This part closes the top and sides of a 5 kV controller; 600 a year. Datum: x from the centreline (+ right from behind), y forward from the rear face, z up from the front plate's lower edge.

The tray is 392 long, underside z 15.1, with lips to z 33.1 and outer faces at x ±99.7. Inner flanges carry the top at z 160.9; they occupy y 0–14, 353–367 and 378–392. M3 threads in the top: x ±61 at y 7, 360 and 385, and x 0 at y 385. In the sides at z 25: y 21, 176, 375 on −x; y 7, 196, 385 on +x.

The −x side is blocked. About 35 m³/h of air enters ahead of y 317 where x exceeds 22, and ahead of y 354 elsewhere. It leaves over the +x half, behind y 230. Openings: 2.5 wide at most. Width over 2.4 mm screw heads: 211 at most. Opening it must take a tool.

A U of 1 mm DC01 steel with two bends, punched on a turret and zinc-plated, covers three faces in one piece. Its sides clear the tray by 0.1 mm each.

One 31 x 2 mm punch makes every slot. At 5.5 mm pitch the webs are 3.5 mm, well over the sheet thickness. The intake has 51 slots, or 3,100 mm², so 35 m³/h enters at about 3 m/s. Another 160 slots let it out. The −x side has none.

The lowest side slots start 0.4 mm above the tray's lips, so the lips don't cover them. The top slots end 4.3 mm short of the bend, which keeps them from being drawn out of shape.

Screw holes are 3.8 mm, to take up bending errors. With 206.4 mm over the screw heads, the cover stays within the width allowed.

The part in build123d (millimetres):

```python
"""Cover."""

from build123d import *

T = 1
BEND_R = 1
SCREW_IN = 7
CLEAR_M3 = 3.8
W, H, D = 201.6, 146.8, 392
PLATE_H = 177
BOTTOM, TOP = (PLATE_H - H) / 2, (PLATE_H + H) / 2
TOP_SCREW_X, FOOT_SCREW_X, SIDE_SCREW_Z = 61, 88, 25
NEAR_SCREW_Y = (SCREW_IN, D / 2, D - SCREW_IN)
FAR_SCREW_Y = (21, 176, 375)  # no side screw goes in if the cover is turned round
SLOT_L, SLOT_W, SLOT_PITCH, ROW_PITCH = 31, 2, 5.5, 39.5
GROUP_Y, GROUP_PITCH = 53.5, 45.5
VENT_GROUPS = [(GROUP_Y - GROUP_PITCH + 3 * SLOT_PITCH, 4), *[(GROUP_Y + i * GROUP_PITCH, 7) for i in range(4)], (319, 7)]
INLET_GROUP = (370, 2)
BULKHEAD_Y = 353
UP = (0, 0, 1)
DOWN = (0, 0, -1)
RIGHT = (1, 0, 0)


def seat(x, y, z, out):
    """A place on a face, with its z axis out of that face."""
    return Plane((x, y, z), x_dir=RIGHT if out[2] else Vector(UP).cross(Vector(out)), z_dir=out).location


REAR_TOP = [seat(x, SCREW_IN, TOP, UP) for x in (-TOP_SCREW_X, TOP_SCREW_X)]
REAR_FOOT = [seat(x, SCREW_IN, BOTTOM, DOWN) for x in (-FOOT_SCREW_X, 0, FOOT_SCREW_X)]
BULKHEAD_TOP, BULKHEAD_FOOT = ([Pos(0, BULKHEAD_Y, 0) * s for s in row] for row in (REAR_TOP, REAR_FOOT))
FRONT_TOP, FRONT_FOOT = ([seat(i * x, D - SCREW_IN, z, out) for i in (-1, 0, 1)] for x, z, out in ((TOP_SCREW_X, TOP, UP), (FOOT_SCREW_X, BOTTOM, DOWN)))
SIDES = [seat(s * W / 2, y, SIDE_SCREW_Z, (s, 0, 0)) for s, row in ((-1, FAR_SCREW_Y), (1, NEAR_SCREW_Y)) for y in row]
COVER_SEATS = REAR_TOP + BULKHEAD_TOP + FRONT_TOP + SIDES


def fold(plane, corners, start, end):
    """Adds bent sheet whose middle runs through the corners, from start to end along the plane's normal."""
    points = [Vector(c) for c in corners]
    ways = [(b - a).normalized() for a, b in zip(points, points[1:])]
    mitres = [(a + b).cross(Vector(UP)) * T / 2 / (1 + a.dot(b)) for a, b in zip([Vector(), *ways], [*ways, Vector()])]
    with BuildSketch(plane.offset(start)) as section:
        Polygon(*[p + m for p, m in zip(points, mitres)], *[p - m for p, m in zip(points, mitres)][::-1], align=None)
        for p, before, after in zip(points[1:], ways, ways[1:]):
            for side, radius in ((1, BEND_R), (-1, BEND_R + T)):
                fillet(section.vertices().sort_by_distance(p + (after - before) * side * T / 2)[0], radius)
    extrude(section.sketch, end - start, dir=plane.z_dir)


def pierce(places, d):
    with Locations(*places):
        Hole(d / 2, 3 * T)


x, z = W / 2 - T / 2, TOP - T / 2
vents, inlets = ([y + i * SLOT_PITCH for y, n in groups for i in range(n)] for groups in (VENT_GROUPS, [INLET_GROUP]))
with BuildPart() as part:
    fold(Plane.XZ, [(-x, BOTTOM), (-x, z), (x, z), (x, BOTTOM)], -D, 0)
    with BuildSketch(Plane.XY.offset(TOP)):
        with Locations([(row * ROW_PITCH, y) for row in range(-2, 3) for y in (vents + inlets if row > 0 else inlets)]):
            SlotOverall(SLOT_L, SLOT_W)
    with BuildSketch(Plane.YZ.offset(W / 2)):  # the other side is plain
        with Locations([(y, PLATE_H / 2 + row * ROW_PITCH) for row in (-1, 0, 1) for y in vents + inlets]):
            SlotOverall(SLOT_L, SLOT_W, rotation=90)
    extrude(amount=-T, mode=Mode.SUBTRACT)
    pierce(COVER_SEATS, CLEAR_M3)

result = part.part
```
